Users of our tube rack change its height by moving screwed pieces about. This post is one of them. It stands on the upper plate when not needed, and goes under the rack when tubes must rise.

One end meets a plate 8 or 10 mm thick with an 8.2 mm hole, then a spacer tapped M8, 18 deep. Its other end takes the 22 mm long M8 stud of a foot or a cap screw.

Heights from the tank's floor: outlets at 130.3, lid's underside at 139.8. Tubes rest 5.5 to 5.8 above the lower plate's underside. Post plus an 18 mm foot must bring 75 mm tubes up to the outlets. The post alone must lift 100 mm tubes round the outlet tips, without touching the lid.

Alone, it stands on the floor at (90, ±18.5) and (-90, 0); the flat there ends at y = ±25.0 and x = ±96.5. Solvent drips; rack under 1 kg; 1,500 a year.

Two tube lengths fix the post at 31 mm. On an 18 mm foot it puts 75 mm tubes at 18 + 31 + 5.5 + 75 = 129.5, just under the outlets. Alone it puts 100 mm tubes at about 136.8, so the tips dip 6 mm into them and 3 mm remain below the lid.

It is turned from 14 mm PP rod. With a 0.5 mm chamfer it touches the floor on 13 mm, which just fits the flat.

One end has an M8 stud 22 mm long, enough to pass a 10 mm plate and hold 12 mm in the spacer, with a 2.5 mm relief under the thread. The other end is tapped 24 deep, so a 22 mm stud goes in whole and its shoulder closes the joint. The drill stops at 26, and its point still leaves about 3 mm of solid PP below the stud. A countersink of 9 mm starts the thread.

The part in CadQuery (millimetres):

```python
"""Rack post, stud up: z = 0 is the shoulder under the stud, and the end that can stand on the tank's floor is at z = -31."""

from math import radians, tan
import cadquery as cq

M8 = (8, 1.25)
TAP_DRILL = {M8: 6.8}
RELIEF_W = 2.5
DRILL_ANGLE = 118
EDGE = 0.5
M8_MOUTH = 9  # countersunk
ROD_D = 14
POST_H = 31
RACK_STUD = 22
POST_TAP = 24
POST_DRILL = 26


def root(size):
    """The diameter of a thread's relief and of its chamfered start."""
    return round(size[0] - 1.4 * size[1], 1)


def point(d, angle=DRILL_ANGLE):
    """The length of a drill's point."""
    return d / 2 / tan(radians(angle / 2))


post = (
    cq.Workplane("XY")
    .circle(ROD_D / 2)
    .extrude(-POST_H)
    .faces("<Z")
    .chamfer(EDGE)
)

stud = (
    cq.Workplane("XY")
    .circle(root(M8) / 2)
    .extrude(RELIEF_W)
    .faces(">Z")
    .workplane()
    .circle(M8[0] / 2)
    .extrude(RACK_STUD - RELIEF_W)
    .faces(">Z")
    .chamfer((M8[0] - root(M8)) / 2)
)

tap_r = TAP_DRILL[M8] / 2
bore = (
    cq.Workplane("XZ", origin=(0, 0, -POST_H))
    .polyline(
        [
            (0, 0),
            (M8_MOUTH / 2, 0),
            (M8[0] / 2, (M8_MOUTH - M8[0]) / 2),
            (M8[0] / 2, POST_TAP),
            (tap_r, POST_TAP),
            (tap_r, POST_DRILL),
            (0, POST_DRILL + point(TAP_DRILL[M8])),
        ]
    )
    .close()
    .revolve(360, (0, 0), (0, 1))
)

result = post.union(stud).cut(bore)
```
